Above a liquid tank in a robot's column, something must hold the tank down and carry a 0.32 kg pump. Take the centre of the tank's top as datum, with (left, rearward) and height in mm. Four 20 mm square posts stand at (±125, ±125); their outer side faces have slots for M5 nuts, and cross holes at height 23 for the screws' tips. The tank top carries hose fittings, up to 36 across, at (-55, -31), (-22, -2) and (20, -2), and a filler at (0, 72) under a bowl 168 wide and 142 long that reaches back to the rear. Spills must run down into a tray. The pump's M4 screws lie at x 22 and 88, y -93 and -66. In a jolt the full tank may push up with 85 N through foam pads 6 mm thick, squeezed to 4, at x ±106. The solution is mildly corrosive. 300 a year.

The posts offer their outer faces, so the part is a tray-shaped bracket: a floor with two upturned sides whose ears lie against them. It is laser cut from 2 mm DC01, bent twice, drilled, and powder coated against the solution.

The sides are 28 high and stiffen the floor. Their ears reach past the bends to the posts, with 5.5 mm holes 19 above the floor's underside. Since the cross holes fix the screws' height, the foam is squeezed to its 4 mm without measuring.

Each pad pushes with about 43 N, 29 mm from a side. Over a 100 mm width that bends the sheet by 43 × 29 / 67 = 19 MPa.

The rear of the floor is cut away, 182 wide and forward to y 24, so that the bowl fits and spills fall past it. Three 38 mm holes clear the hose fittings. Four clinch nuts hold the pump, because nobody can reach a loose nut between shelf and tank.

CAD program (build123d, mm):

```python
"""Tank shelf. Clamps the tank, and carries the pump. z = 0 is the floor's underside, 4 above the tank's top."""

from build123d import *

SHEET = 2
BEND_R = 2
CLINCH_D = 5.4
POST = 20
POST_XY = 125
SHELF_Y = 114
EAR_H = 28
EAR_HOLE = 19
FILLER_AT = (0, 72)
BOSS_D = 25
BOWL_W = 168
BOWL_FLOOR_R = 42
RETURN_AT = (-55, -31)
LANCE_AT = (20, -2)
PROBE_AT = (-22, -2)
PUMP_HOLES = [(x, y) for x in (22, 88) for y in (-93, -66)]
LOW = (Align.CENTER, Align.CENTER, Align.MIN)
CUT = Mode.SUBTRACT


def both(x, y):
    return [(-x, y), (x, y)]


def block(xs, ys, zs, mode=Mode.ADD):
    with Locations((sum(xs) / 2, sum(ys) / 2, sum(zs) / 2)):
        Box(abs(xs[1] - xs[0]), abs(ys[1] - ys[0]), abs(zs[1] - zs[0]), mode=mode)


def rounds(d, z0, z1, places=((0, 0),), mode=Mode.ADD):
    """Upright cylinders at those places."""
    with Locations(*[(x, y, z0) for x, y in places]):
        Cylinder(d / 2, z1 - z0, align=LOW, mode=mode)


def circles(d, places):
    with Locations(*places):
        Circle(d / 2, mode=CUT)


def bent(points, width, thickness=SHEET, radius=BEND_R):
    """A bent strip: its middle line in x and z, and its width about y = 0."""
    with BuildPart() as p:
        with BuildSketch(Plane.XZ):
            with BuildLine():
                FilletPolyline(*points, radius=radius + thickness / 2)
            trace(line_width=thickness)
        extrude(amount=width / 2, both=True)
    return p.part


EAR_X = POST_XY + POST / 2
EAR_END, EAR_LOW = POST_XY + 9, 10
SHELF_LINE = [(-EAR_X - SHEET / 2, EAR_H), (-EAR_X - SHEET / 2, SHEET / 2), (EAR_X + SHEET / 2, SHEET / 2), (EAR_X + SHEET / 2, EAR_H)]


def ear_flat():
    """A shelf's side as seen from outside, in y and z: its ears reach past the bend to the posts."""
    with BuildSketch() as s:
        with Locations((0, (EAR_LOW + EAR_H) / 2)):
            RectangleRounded(2 * EAR_END, EAR_H - EAR_LOW, 3)
        with Locations((0, (BEND_R + SHEET + EAR_H) / 2)):
            Rectangle(2 * SHELF_Y, EAR_H - BEND_R - SHEET)
        circles(5.5, both(POST_XY, EAR_HOLE))
    return s.sketch


def shelf(floor):
    """A floor between the bends, and two upturned sides."""
    with BuildPart() as p:
        add(bent(SHELF_LINE, 2 * SHELF_Y))
        block((BEND_R - EAR_X, EAR_X - BEND_R), (-200, 200), (0, SHEET), CUT)
        extrude(floor, SHEET, dir=(0, 0, 1))
        for x in (EAR_X, -EAR_X - SHEET):
            extrude(Plane.YZ.offset(x) * ear_flat(), SHEET, dir=(1, 0, 0))
    return p.part


def tank_shelf_floor():
    with BuildSketch() as s:
        Rectangle(2 * (EAR_X - BEND_R), 2 * SHELF_Y)
        with Locations((0, SHELF_Y)):  # open round the fill bowl, so that spills run down the tank into the tray
            RectangleRounded(BOWL_W + 14, 2 * (SHELF_Y - FILLER_AT[1] + BOWL_FLOOR_R + 6), 16, mode=CUT)
        circles(BOSS_D + 13, [RETURN_AT, PROBE_AT, LANCE_AT])
    return s.sketch


with BuildPart() as p:
    add(shelf(tank_shelf_floor()))
    rounds(CLINCH_D, 0, SHEET, PUMP_HOLES, CUT)

result = p.part
```
